Two circuit boards in a tiny quadcopter need isolating from rotor vibration of up to 1,170 Hz, so that the gyro reads cleanly. They sit on four posts. One piece goes under the lower board at each post, and the same piece, upside down, goes on top of the upper board.

Measured from the shoulder at the foot of a post:

- The post is 3.0 mm across at the shoulder and 2.8 at its top, 7.7 mm up. The shoulder is 4.8 across.
- The lower board lies from 0.7 to 1.7 mm up. Its hole is 3.8 mm, with a 1.9 mm slot open to the outside.
- A stiff sleeve stands on the board's far face and must touch only the board.
- At the top, a flat foot presses down 0.7 mm above the upper board, which lies from 6.0 to 7.0 mm up and has the same slotted holes.
- In a crash the boards pull with about 2.4 N in all.
- 160,000 a year.

The piece has to be soft, and it has to centre the board without any play that could rattle. A flanged bush in 20 Shore A silicone centres it, but isolates it only at the higher rotor speeds, as the sum at the end shows. It is compression moulded in a two-plate mould that parts at the flange.

The flange is 0.8 mm thick in a 0.7 mm gap, so closing the stack squeezes it by 0.1. At 4.6 mm across it stays on the shoulder and overlaps the 3.8 mm hole by 0.4. The neck is 3.9 mm, tight in the hole. It is only 0.6 mm long in a 1.0 mm board. Silicone keeps its volume: a neck of 0.8 mm would hold 4.45 mm³, and between the lower post and the hole there is room for only 4.41 in the board's whole thickness. Pressed in, it would swell to about the far face and could touch the sleeve. The 0.6 mm neck holds 3.25 mm³ and swells to about 0.74 mm, and the sleeve bears on the board alone.

The 2.75 mm bore grips the post even at its thinner top. Small lead-ins at the bore and at the neck's end help it over the post and into the board.

The bush does not isolate the boards at every rotor speed. Each flange carries its board on about 4.5 mm². In the more common 45 Shore A, at 2 MPa and 0.7 mm thick, that would give 13 N/mm, and eight would give 103. With about 5 g of boards the stack would resonate at 720 Hz and be isolated only above 1,020. At 20 Shore A, about 0.7 MPa, a flange gives 4.5 N/mm and eight give 36. The stack then resonates at 430 Hz, and higher still once the necks add their stiffness. Rubber isolates only above 1.4 times that, here 600 Hz at best; below, it passes the vibration on or magnifies it. So the flight software's designer is asked for a notch filter on the gyro that follows each rotor's speed up to 1,170 Hz, as is usual on such aircraft.

Softer still would not hold the boards. The crash's 2.4 N moves them by 2.4 / 36 = 0.07 mm, less than the 0.1 mm squeeze, so every flange stays pressed. At 10 Shore A, about 0.4 MPa, the flanges alone would let them move 0.12 mm, and could come loose.

CAD program (CadQuery, mm):

```python
"""Damper, in 20 Shore A silicone."""

import cadquery as cq

LEAD_IN = 0.3
RING_Z = 10.7
BOARD_T = 1
MOUNT_HOLE = 3.8
FC_Z = 11.4
DAMPER_D, DAMPER_BORE, DAMPER_SQUEEZE = 4.6, 2.75, 0.1
DAMPER_FLANGE = FC_Z - RING_Z + DAMPER_SQUEEZE
DAMPER_NECK = BOARD_T - 0.4  # pressed in, it swells to about 0.74, and stays clear of the sleeve
DAMPER_H = DAMPER_FLANGE + DAMPER_NECK


def make_damper():
    """A flanged bush, tight on its post and in the board's hole; one lies under the stack and one on top, and the foot at the top presses them."""
    bore, neck = DAMPER_BORE / 2, (MOUNT_HOLE + DAMPER_SQUEEZE) / 2
    return (
        cq.Workplane("XZ")
        .moveTo(bore, LEAD_IN)
        .lineTo(bore + 0.2, 0)
        .lineTo(DAMPER_D / 2 - 0.2, 0)
        .tangentArcPoint((DAMPER_D / 2, 0.2), relative=False)
        .lineTo(DAMPER_D / 2, DAMPER_FLANGE)
        .lineTo(neck, DAMPER_FLANGE)
        .lineTo(neck, DAMPER_H - LEAD_IN)
        .lineTo(neck - 0.2, DAMPER_H)
        .lineTo(bore, DAMPER_H)
        .close()
        .revolve(360, (0, 0, 0), (0, 1, 0))
    )


result = make_damper()
```
